This is the main member of a lifter for stone slabs, and it also stores at least 8 litres of vacuum at -80 kPa. It turns in bearings with 81 mm square openings, the outer ones 322 mm either side of its middle, and crossbars slide along it on sleeves of 82 mm bore. Each crossbar can hang 6.9 kN on it, up to 938 mm from the middle. Over two welded end caps, each 20 mm thick, it measures 1,960 mm.

Six flush bosses of 20 mm for stop screws go into it: on the side toward the slab at 501.5 mm left and 431.5 mm right, and in both neighbouring sides at 340.5 mm left and right. A G3/8 socket is welded on the side away from the slab, 365 mm to the right. One per lifter, 100 a year, in wet yards.

The bearings and sleeves call for an 80 mm square outside, and the vacuum calls for a hollow one. Structural tube gives both as bought: 80 x 80 x 5 in S355, sawn to 1,920 mm and drilled. Its 70 mm square inside holds a little over 9 litres.

The load hangs 615 mm beyond the outer bearing, so 6,900 x 615 / 33,000 mm³ gives about 130 MPa, well under half the yield. The highest stress is at the socket's hole, 573 mm from the load, where about 29,000 mm³ is left: 136 MPa if the weld there is ignored.

Every hole goes through one wall only and is sealed by a weld round its boss or socket: six of 20.2 mm, which give the bosses 0.2 mm of play, and one of 14 mm under the socket. No face is machined, since the parts that slide on the tube accept it as it is sold.

CAD program (CadQuery, mm):

```python
"""Beam."""

import cadquery as cq

BAR_LEAST = {-1: 550, 1: 480}  # the nearest that the left (-1) and the right (1) crossbar's middle may come to the beam's middle
BEAM, BEAM_WALL, BEAM_R, BEAM_L = 80, 5, 10, 1960
CAP_T = 20
TUBE_L = BEAM_L - 2 * CAP_T
BOSS_D = 20
BOSS_PLAY = 0.2
RESERVE_X = 365
RESERVE_HOLE = 14
JOURNAL_FLANGE, END_PLAY = (124, 3), 0.5
LEG_X = (259, 315)
RING_T = 15
FORK_END = LEG_X[1] + RING_T + END_PLAY + JOURNAL_FLANGE[1]
BAR_SLEEVE_L = 84
STOP_HEAD = 13  # ISO 4762 M8
BAR_STOPS = [(s * (BAR_LEAST[s] - (BAR_SLEEVE_L + STOP_HEAD) / 2), 0) for s in (-1, 1)]
FORK_STOPS = [(s * (FORK_END + END_PLAY + STOP_HEAD / 2), 0) for s in (-1, 1)]


def square_bar(size, r, length):
    return cq.Workplane("XY").box(length, size, size).edges("|X").fillet(r)


beam = square_bar(BEAM, BEAM_R, TUBE_L).cut(
    square_bar(BEAM - 2 * BEAM_WALL, BEAM_R - BEAM_WALL, TUBE_L)
)

reserve_hole = (
    cq.Workplane("XY", origin=(RESERVE_X, 0, BEAM / 2))
    .circle(RESERVE_HOLE / 2)
    .extrude(-BEAM_WALL)
)
bar_stop_holes = (
    cq.Workplane("XY", origin=(0, 0, -BEAM / 2))
    .pushPoints(BAR_STOPS)
    .circle((BOSS_D + BOSS_PLAY) / 2)
    .extrude(BEAM_WALL)
)
# through both side walls
fork_stop_holes = (
    cq.Workplane("XZ")
    .pushPoints(FORK_STOPS)
    .circle((BOSS_D + BOSS_PLAY) / 2)
    .extrude(BEAM / 2, both=True)
)

result = beam.cut(reserve_hole).cut(bar_stop_holes).cut(fork_stop_holes)
```
